A robot's thigh swings on this block, and the hip's cylinder works against it. Datum: middle of the hip axis; positions are rearward and upward from there.
- Thigh: a fork 48 mm wide inside, with a washer of nearly 1 mm at each cheek. A 15 mm pin is held in this block.
- Pelvis side: a plate 56 × 64 mm, its face 52 mm rearward, with a 16 mm pilot bore and M6 threads 18 mm to each side, 25 mm above and below.
- Cylinder: a rod eye 14 mm wide with a 12 mm radius, on a 10 mm pin at 36.9 rearward, −25.8 upward. It pushes with 10.3 kN and pulls with 7.9 kN.
- The cylinder's other end sits on the thigh, 24 mm rearward and 217 mm below the axis when the thigh hangs.
- Travel: 100° forward, 20° back; torque up to 460 N m.
- Four a year.

The two pins set the hip's lever, so both holes are milled in one set-up, in one block of 7075.

The hub is 46 mm wide, which leaves the washers their room in the fork. The crank below and behind it is 25 mm wide with a 14.4 mm slot for the rod eye. Each cheek is 5.3 mm thick, and the 24 mm long pin bears on 4.8 mm of it, with 10,300 / (2 × 4.8 × 10) = 107 MPa.

With the thigh raised to 100° the rod lies almost level and passes about 20 mm below the hip axis. The slot therefore runs on under the hub, up to 10.5 mm below the axis. That leaves 3 mm under the pin's bore.

The foot is 8 mm thick, with a 3 mm high spigot for the plate's pilot. Its upper and lower screws are 50 mm apart, so 460 N m loads each with 4.6 kN. A slot across the neck saves weight.

The model, in OpenSCAD:

```openscad
// Hip block. The thigh swings on its hub; the hip's cylinder pulls on the crank below and behind it

$fn = 96;
eps = 0.01;

CLEAR_M6 = 6.6;  // ISO 273, medium
LEAD = 0.4;  // lead-in chamfer of seats, spigots and pins
PLAY = 0.05;  // taken off every spigot
TIGHT = 0.03;
CENTRE_PILOT = 16;
CENTRE_PILOT_HEIGHT = 3;
EYE_WIDTH = 14;
EYE_PIN = 10;
EYE_SLOT = EYE_WIDTH / 2 + 0.2;
PIVOT_PIN = 15;
HUB = 23;
HUB_RADIUS = 15;
HUB_FILLET = 4.2;
CRANK_HALF = 12.5;
HIP_CRANK = 45;
HIP_CRANK_ANGLE = 55;  // behind the plumb line
HIP_FOOT = 44;  // faces behind the hip's centre
HIP_PLATE = 52;
ROLL_FLANGE = 62;
HIP_SCREWS = [for (x = [-18, 18], z = [-25, 25]) [x, z]];

function polar(radius, degrees) = [radius * cos(degrees), radius * sin(degrees)];

HIP_CRANK_PIN = polar(HIP_CRANK, HIP_CRANK_ANGLE - 90);

// Extrudes a sketch in (y, z) to both sides of the middle.
module pad_x(half) {
    rotate([90, 0, 90])
        linear_extrude(2 * half, center = true)
            children();
}

// Extrudes a sketch in (x, z) from y = a to y = b.
module pad_y(a, b) {
    translate([0, b, 0])
        rotate([90, 0, 0])
            linear_extrude(b - a)
                children();
}

module hub_profile() {
    circle(HUB_RADIUS);
    translate([0, -HUB_RADIUS])
        square([HIP_PLATE, 2 * HUB_RADIUS]);
    translate([HIP_FOOT, -20])
        square([HIP_PLATE - HIP_FOOT, 20]);
    // fillet between the hub's underside and the plate
    translate([HIP_FOOT - HUB_FILLET, -HUB_RADIUS - HUB_FILLET])
        difference() {
            square(HUB_FILLET + eps);
            circle(HUB_FILLET);
        }
}

module crank_profile() {
    hull() {
        circle(HUB_RADIUS);
        translate(HIP_CRANK_PIN)
            circle(10);
        translate([HIP_FOOT, -32])
            square([HIP_PLATE - HIP_FOOT, 32]);
    }
}

// A reamed hole right through, with a lead-in on the side that its pin comes from.
module pin_hole(half, point, d) {
    translate([0, point[0], point[1]])
        rotate([0, 90, 0]) {
            cylinder(d = d, h = 2 * (half + eps), center = true);
            translate([0, 0, half - LEAD])
                cylinder(r1 = d / 2, r2 = d / 2 + LEAD + eps, h = LEAD + eps);
        }
}

difference() {
    union() {
        pad_x(HUB)
            hub_profile();
        pad_x(CRANK_HALF)
            crank_profile();
        pad_y(HIP_FOOT, HIP_PLATE)
            offset(r = 7.5)
                square([51 - 15, 65 - 15], center = true);
        pad_y(HIP_PLATE - 1, HIP_PLATE + CENTRE_PILOT_HEIGHT)
            circle(d = CENTRE_PILOT - PLAY);
    }

    // slot for the cylinder's eye
    translate([-EYE_SLOT, -20, -40])
        cube([2 * EYE_SLOT, ROLL_FLANGE + 20, 40 - 10.5]);

    // window through the web
    pad_x(HUB + eps)
        hull()
            for (y = [20, 35])
                translate([y, 0])
                    circle(5);

    pin_hole(HUB, [0, 0], PIVOT_PIN - TIGHT);
    pin_hole(CRANK_HALF, HIP_CRANK_PIN, EYE_PIN - TIGHT);

    pad_y(HIP_FOOT - eps, HIP_PLATE + eps)
        for (p = HIP_SCREWS)
            translate(p)
                circle(d = CLEAR_M6);
}
```
